Two of these give a light floor robot its grip on tile, laminate and wood.

- Hub: hard plastic, 10 mm wide. Its rim is 22 mm across near the middle and 21.6 at the edges, with a ridge in the middle that rises to 22.6 over a width of 2.4.
- Rolling diameter: 28 mm.
- Each tyre carries 1.4 N and pushes with up to 0.7 N.
- Both wheels are fixed to one axle, 36 mm apart, and the pair is often turned on the spot, so the tyres scrub, one forward and the other backward. That should take little torque.
- The frame stands 6 mm from the tyre's middle on the inner side.
- It must stay on without glue and go on by hand.
- 400,000 a year.

TPE grips smooth floors, and it stretches, which settles both the fitting and the moulding. The bore is 2.5% smaller than the hub, 21.45 mm, so the tyre holds by its own tension. A groove inside takes the hub's ridge and stops the tyre from walking off sideways. In the mould this groove simply strips off the core.

The tread is crowned: 28 mm across in the middle and 26 at the edges. The tyre therefore touches the floor near its middle, not over the full 10 mm. When the pair turns on the spot, the contact stays about 18 mm from the turning axis instead of spreading from 13 to 23. With an even load that saves no torque, because the mean lever is 18 mm either way: 2 x 0.7 N x 18 mm = 25 mN m. What the crown does is keep the torque from rising toward 32 mN m when the tyres bear on their outer edges.

Twenty-eight cross grooves, 1 mm wide and 0.55 mm deep, break up the tread. They run out before the edges, because the crown falls away below their floor.

The part in build123d (millimetres):

```python
"""Drive tyre."""

from build123d import *

CUT = Mode.SUBTRACT
WHEEL_D = 28
WHEEL_W = 10
TYRE_T = 3
d = WHEEL_D
grooves = 28

r, inside, half = d / 2, 0.975 * (d / 2 - TYRE_T), WHEEL_W / 2  # stretched on
with BuildPart() as ring:
    with BuildSketch(Plane.XZ):
        with BuildLine():
            Polyline((r - 1, half), (inside - 0.2, half), (inside, 1.2), (inside + 0.3, 0), (inside, -1.2), (inside - 0.2, -half), (r - 1, -half))
            ThreePointArc((r - 1, -half), (r, 0), (r - 1, half))
        make_face()
    revolve(axis=Axis.Z)
    with PolarLocations(r, grooves, 180 / grooves):
        Box(1.1, 1, WHEEL_W, mode=CUT)

result = ring.part
```
